This piece hangs on a toy squid's head and carries one tentacle, which the owner swings up and down. Positions are from the axis of the upper bar.

- Two horizontal bars, 3.2 mm across: the second is 9.6 mm below the first. About 9.9 mm of each is free between its supports, which close to 7.0 mm at 3.5 mm further in.
- A plate is fitted last, its underside 4.8 mm above the datum. It can stop the piece from rising.
- At two of the eight places a flange hangs 1.4 mm below that plate, from 2 mm outward of the datum.
- At the same two places an eye, 16 mm across, hangs to 0.7 mm below the datum, from 6.8 mm outward of it.
- The tentacle's clip, 5.2 mm wide, needs a round seat 5.6 mm across, 17.4 mm below the datum and 4.0 mm further out.
- Worst pull: 37 N outward at that seat. It must not come off.
- The outward side should take two standard studs (4.88 mm, 8 mm pitch).
- 400,000 a year.

An outward pull must not open the fastening. I use two hooks that drop over the bars from above, so the pull bears on closed plastic. The lower hook takes 37 × 17.4 / 9.6 = 67 N. The hooks are 6.8 mm wide, with 3.15 mm seats that grip the bars by 0.05 mm.

A spur at the top ends 0.1 mm under the plate, so the piece can't rise off the bars. It stands inward of the flange, so all eight places take the same piece. The body's outward face is 6.6 mm from the datum and passes 0.2 mm behind the eyes. They cover the upper stud place there, so those two pieces can take a stud only in the lower one. That misses the two studs asked for. To free the upper place, the eyes must shrink to 8 mm across on the same centres: they then end 3.3 mm above the datum, and the body's top is at 3.1 mm.

The body is a plate 7.8 by 15.8 mm, hollow on its outward side for two studs. At its lower end a 5.6 mm handle sits between two cheeks 5.4 mm apart, which guide the 5.2 mm clip. A 3 mm bore leaves the handle a 1.3 mm wall instead of a thick lump.

It is ABS, injection moulded and parted through the handle. One sideways slide forms the hooks and the bore together.

The part in build123d (millimetres):

```python
"""Root plate. A plate of 1 x 2 with two hooks on top and a handle between two cheeks at its +y end.
The hooks open down the head, so that no outward pull opens them; a spur above the upper one ends under the round plate, which is fitted last, and stops an upward pull.
The origin is the middle of the plate's outward face; +y runs down the head and +z toward its axis. The upper bar's axis, the brief's datum, is at y = -4.8, z = 6.6."""

import math
from build123d import *

PITCH = 8.0
PLATE = 3.2
SIDE_GAP = 0.1
ONE, TWO, FOUR = (n * PITCH - 2 * SIDE_GAP for n in (1, 2, 4))
STUD_BORE = 3.0
SOCKET_D, SOCKET_H = 4.8, 2.0  # grips a stud by 0.08
SCALLOP = 0.02  # the seat that a stud has in a plate's inner walls
WALL, RIB = 1.2, 1.0
LEAD_IN = 0.3
CLIP_FLARE = 0.45
ROUND_PLATE_Z, CORE_PLATE_Z, UPPER_HUB_Z, BEARING_Z, LOWER_HUB_Z = (-k * PLATE for k in (2, 3, 4, 6, 7))
FRAME_R = 14.0
HINGE_R, HINGE_Z = 18.0, -28.6  # the circle of the tentacles' handles
ROOT_PLATE_R, ROOT_PLATE_Z = 17.4, -16.0  # the middle of a root plate's inner face
HOOK_R, HOOK_SEAT, HOOK_W, HOOK_RISE, HOOK_TIP = 3.5, 3.15, 6.8, 0.5, 1.3  # a root plate hangs on both bars
HANDLE_D, CHEEK_R = 5.6, 3.0  # a thick handle brakes with a light clip
ROOT_CLIP_W = 5.2
UP = (Align.CENTER, Align.CENTER, Align.MIN)


def grid(nx, ny, within=99):
    """Places on the stud grid, about the origin."""
    places = [((i - (nx - 1) / 2) * PITCH, (j - (ny - 1) / 2) * PITCH) for i in range(nx) for j in range(ny)]
    return [p for p in places if math.hypot(*p) < within]


def narrow_underside():
    """The hollow under a plate of 1 x 2 studs, long along y: its walls and a middle pin grip two studs."""
    with BuildPart() as part:
        Box(SOCKET_D - 2 * SCALLOP, PITCH + SOCKET_D - 2 * SCALLOP, SOCKET_H, align=UP)
        Cylinder((PITCH - SOCKET_D) / 2 + SCALLOP, SOCKET_H, align=UP, mode=Mode.SUBTRACT)
        Cylinder(0.7, SOCKET_H, align=UP)
        with Locations(*grid(1, 2)):
            Cylinder(SOCKET_D / 2, SOCKET_H, align=UP)
    return part.part


HANDLE_Y, HANDLE_Z = ROOT_PLATE_Z - HINGE_Z, PLATE + ROOT_PLATE_R - HINGE_R
HOOKS_Y, HOOK_Z = [ROOT_PLATE_Z - level - PLATE / 2 for level in (UPPER_HUB_Z, LOWER_HUB_Z)], PLATE + ROOT_PLATE_R - FRAME_R
SPUR_Y = ROOT_PLATE_Z - ROUND_PLATE_Z + SIDE_GAP


def hook_section():
    """A hook for a bar at the origin: it stands on the plate below it and opens to +x."""
    foot, seat = PLATE - HOOK_Z, HOOK_SEAT / 2
    with BuildSketch() as section:
        with Locations((-HOOK_RISE, 0)):
            Circle(HOOK_R)
        Polygon((-HOOK_RISE - HOOK_R, 0), (-HOOK_RISE - HOOK_R, foot), (HOOK_TIP, foot), (HOOK_TIP, 0), align=None)
        Circle(seat, mode=Mode.SUBTRACT)
        Polygon((0, -seat), (HOOK_TIP / 2, -seat), (HOOK_TIP, -seat - LEAD_IN), (HOOK_TIP, foot), (PITCH, 0), (HOOK_TIP, -foot), (HOOK_TIP, seat + LEAD_IN), (HOOK_TIP / 2, seat), (0, seat), align=None, mode=Mode.SUBTRACT)
    return section.sketch


jaw = HOOK_Z - HOOK_SEAT / 2
with BuildPart() as part:
    with BuildSketch(Plane.YZ):
        Polygon((-TWO / 2, 0), (TWO / 2, 0), (HANDLE_Y, HANDLE_Z - CHEEK_R), (HANDLE_Y, HANDLE_Z + CHEEK_R), (HOOKS_Y[1] + HOOK_TIP, jaw - CLIP_FLARE), (HOOKS_Y[1] - HOOK_R, PLATE), (-TWO / 2, PLATE), align=None)
        with Locations((HANDLE_Y, HANDLE_Z)):
            Circle(CHEEK_R)
    extrude(amount=ONE / 2, both=True)
    with Locations((0, TWO / 2 - RIB / 2, 0)):
        Box(ROOT_CLIP_W + 2 * SIDE_GAP, TWO, TWO, align=(Align.CENTER, Align.MIN, Align.CENTER), mode=Mode.SUBTRACT)
    with Locations((0, HANDLE_Y, HANDLE_Z)):
        Cylinder(HANDLE_D / 2, ONE, rotation=(0, 90, 0))
        Cylinder(STUD_BORE / 2, ONE, rotation=(0, 90, 0), mode=Mode.SUBTRACT)
    with BuildSketch(Plane.YZ):
        for y in HOOKS_Y:
            with Locations((y, HOOK_Z)):
                add(hook_section())
        # A spur reaches up to the round plate, inward of the flange that hangs at two places
        with Locations((SPUR_Y, jaw - LEAD_IN)):
            Rectangle(SOCKET_H, 2 * WALL, align=Align.MIN)
        with Locations((-TWO / 2, jaw - LEAD_IN)):
            Rectangle(PITCH, PITCH, align=Align.MAX, mode=Mode.SUBTRACT)
    extrude(amount=HOOK_W / 2, both=True)
    add(narrow_underside(), mode=Mode.SUBTRACT)
    with Locations(*[(x, y, SOCKET_H) for x, y in grid(1, 2)]):
        Cylinder(STUD_BORE / 2, LEAD_IN, align=UP, mode=Mode.SUBTRACT)

result = part.part
```
